- One of two rear uprights that hold the top plate of a bench-top robot cell 490 mm above its base. Left and right should be the same piece.
- Datum: foot, rear edge, mid-width.
- Base: M8 screws at 16 and 84 mm from the rear edge; 6 mm dowels at 34 and 66 mm, standing 8 mm out.
- Top plate: M8 screws at 16 and 116 mm; the same dowels.
- Robot rods swing in front: stay within 105 mm of depth up to 420 mm high.
- A robot elbow passes the right post's front edge, on the side toward the robot. Between 310 and 425 mm high, the front 15 mm of depth may reach only 10 mm from mid-width on that side, and 16 mm elsewhere.
- Cable mounts, 13 mm square, are glued to the front face at 100 and 350 mm.
- Load: 75 N down and 10 N sideways at the top, with under 0.05 mm of sway. The cell is lifted by hand.
- 240 a year.

Sway sets the section, and hand lifting asks for light metal, so I mill the post from 30 mm 6061 plate, 100 mm deep. Two windows 44 mm wide take out about 1.2 kg and leave two strips of 28 x 30 mm. With both ends held, 10 N moves the top 10 × 490³ / (12 × 69,000 × 126,000) = 0.01 mm.

A rung 55 mm high ties the strips together. The upper end widens to 140 mm, because the second top screw sits at 116 mm, beyond the post's own depth.

The elbow gets a relief 6 mm deep and 20 mm wide along the front edge, from 300 to 435 mm high. Both posts have it on the same side, so one program makes both; on the left post it faces outward and does no harm.

The M8 threads are 18 mm deep. The dowels are pressed 12 mm into each end.

CAD program (CadQuery, mm):

```python
"""Rear post."""

import cadquery as cq

PITCH = {2: 0.4, 2.5: 0.45, 3: 0.5, 4: 0.7, 5: 0.8, 6: 1, 8: 1.25}  # ISO 261 coarse
TAP_DRILL = {2: 1.6, 2.5: 2.05, 3: 2.5, 4: 3.3, 5: 4.2, 6: 5, 8: 6.8}
THREAD_DEPTH = {3: 10, 4: 11, 5: 12, 6: 15, 8: 18}  # blind threads in aluminium
PRESS = -0.02  # on the bore of a pressed pin
POST_H = 490
POST_W = 30
POST_D = 100  # the outer rod of the second arm passes in front of it
GUSSET_D = 140
GUSSET_H = 60
WINDOW_W, WINDOW_R, WINDOWS = 44, 12, ((40, 220), (275, 440))
ELBOW_RELIEF_W, ELBOW_RELIEF_DEPTH, ELBOW_RELIEF_Z = 20, 6, (300, 435)  # along the post's front edge, where the second arm's outer elbow swings past
GUSSET_ROOT, GUSSET_TIP, GUSSET_LAND = 40, 10, 12
POST_DOWEL = (6, 20)
DOWEL_OUT = 8
POST_FOOT_SCREWS = (16, 84)
POST_HEAD_SCREWS = (16, 116)
POST_DOWELS = (34, 66)


def holes(points, way, d, depth):
    """Plain bores from the points, up (way = 1) or down (way = -1)."""
    return cq.Workplane("XY", origin=(0, 0, points[0][2])).pushPoints([p[:2] for p in points]).circle(d / 2).extrude(way * depth)


def tapped(points, way, m):
    """Blind thread; the tap drill goes three pitches further."""
    depth = THREAD_DEPTH[m]
    return holes(points, way, m, depth).union(holes(points, way, TAP_DRILL[m], depth + 3 * PITCH[m]))


def dowel_seats(points, way, dowel):
    """The dowel is pressed in to the floor."""
    return holes(points, way, dowel[0] + PRESS, dowel[1] - DOWEL_OUT)


def rounded_pocket(w, low, high, y, depth):
    """A pocket with rounded corners, cut from the post's -X side."""
    return (
        cq.Workplane("YZ", origin=(-POST_W / 2, y, (low + high) / 2))
        .rect(w, high - low)
        .extrude(depth)
        .edges("|X")
        .fillet(WINDOW_R)
    )


post = (
    cq.Workplane("YZ")
    .polyline([
        (0, 0),
        (POST_D, 0),
        (POST_D, POST_H - GUSSET_H),
        (GUSSET_D, POST_H - GUSSET_LAND),
        (GUSSET_D, POST_H),
        (0, POST_H),
    ])
    .close()
    .extrude(POST_W / 2, both=True)
    .edges(cq.selectors.NearestToPointSelector((0, POST_D, POST_H - GUSSET_H)))
    .fillet(GUSSET_ROOT)
    .edges(cq.selectors.NearestToPointSelector((0, GUSSET_D, POST_H - GUSSET_LAND)))
    .fillet(GUSSET_TIP)
)

for low, high in WINDOWS:
    post = post.cut(rounded_pocket(WINDOW_W, low, high, POST_D / 2, POST_W))

# Centred on the post's front edge, so that it runs out there.
post = post.cut(rounded_pocket(2 * ELBOW_RELIEF_W, *ELBOW_RELIEF_Z, POST_D, ELBOW_RELIEF_DEPTH))

for z, way, screws in ((0, 1, POST_FOOT_SCREWS), (POST_H, -1, POST_HEAD_SCREWS)):
    post = post.cut(tapped([(0, y, z) for y in screws], way, 8))
    post = post.cut(dowel_seats([(0, y, z) for y in POST_DOWELS], way, POST_DOWEL))

result = post
```
